Between a balance's swivelling link and the wire bow that carries its pan we need a hook, 20,000 a year. It does a second job in density work, when a sample hangs from it on a thread.

Take the centre of the bow's wire as datum. The wire is 2.5 mm thick, runs square to the hook and is lifted in and out by hand. It must not slip out when the pan is knocked or swung aside. Above it, the link ends in an eye of 1.2 mm wire, 2.4 mm wide inside, which is closed round the hook. The thread must hang in line with link and bow, at least 8 mm below the wire so that fingers can reach it. Pan and full sample pull with 5.3 N. The room is a dry laboratory.

All three connections can lie in one flat outline, so this is a stamping: stainless 304, 1 mm thick, pierced and blanked in one stroke.

The eye, the bow's seat and the thread's notch share one vertical line, so the hook hangs plumb with either load. The eye hole is 2.4 mm, 5.4 mm above the wire. The 1.5 mm of metal over it fits inside the link's eye.

The throat is 2.9 mm wide for the 2.5 mm wire and rises 35° toward its mouth, so the bow has to climb to get out. The thread's notch lies 10.5 mm below the wire's centre.

The back of the throat is the weakest place, 2.5 mm wide with its middle 2.7 mm off the load line. Bending of 5.3 x 2.7 = 14 N·mm plus the pull gives about 16 MPa, far below yield.

CAD program (CadQuery, mm):

```python
"""Hook."""

import math

import cadquery as cq

HOOK_T, HOOK_EYE, HOOK_EYE_D, HOOK_SEAT, HOOK_THROAT = 1, 5.4, 2.4, 1.4, 35
BOW_D = 2.5


def outline(points):
    """A sketch through corners (x, y, radius)."""
    corners = [(x, y) for x, y, _ in points]
    sketch = cq.Sketch().polygon(corners + corners[:1])
    for x, y, radius in points:
        sketch = sketch.vertices(cq.selectors.NearestToPointSelector((x, y, 0))).fillet(radius).reset()
    return sketch


def hook_outline():
    """The bow's wire lies at the origin; the lower hook takes the thread of a sample."""
    def throat(along, across, radius):
        angle = math.radians(HOOK_THROAT)
        x = along * math.cos(angle) - across * math.sin(angle)
        y = along * math.sin(angle) + across * math.cos(angle)
        return x, y + HOOK_SEAT - BOW_D / 2, radius
    top = HOOK_EYE + 2.7
    return [(-2.7, top, 2.4), (-4, 0, 2), (-3.5, -4, 2), (-6.5, -8, 0.6), (0, -15.5, 0.6),
            (8.5, -7, 0.6), (6.8, -5.2, 0.6), (0, -10.7, 0.6), (-2.5, -8, 0.6),
            throat(0, -3.9, 2), throat(7.5, -3.9, 0.6), throat(7.5, -HOOK_SEAT, 0.6), throat(-HOOK_SEAT, -HOOK_SEAT, HOOK_SEAT),
            throat(-HOOK_SEAT, HOOK_SEAT + 0.1, HOOK_SEAT), throat(4.5, HOOK_SEAT + 0.1, 0.6), (2.7, top, 2.4)]


points = hook_outline()
thickness = HOOK_T
holes = [(0, HOOK_EYE)]
diameter = HOOK_EYE_D

sheet = outline(points).push(holes).circle(diameter / 2, mode="s").reset()

result = cq.Workplane("XY").placeSketch(sheet).extrude(thickness)
```
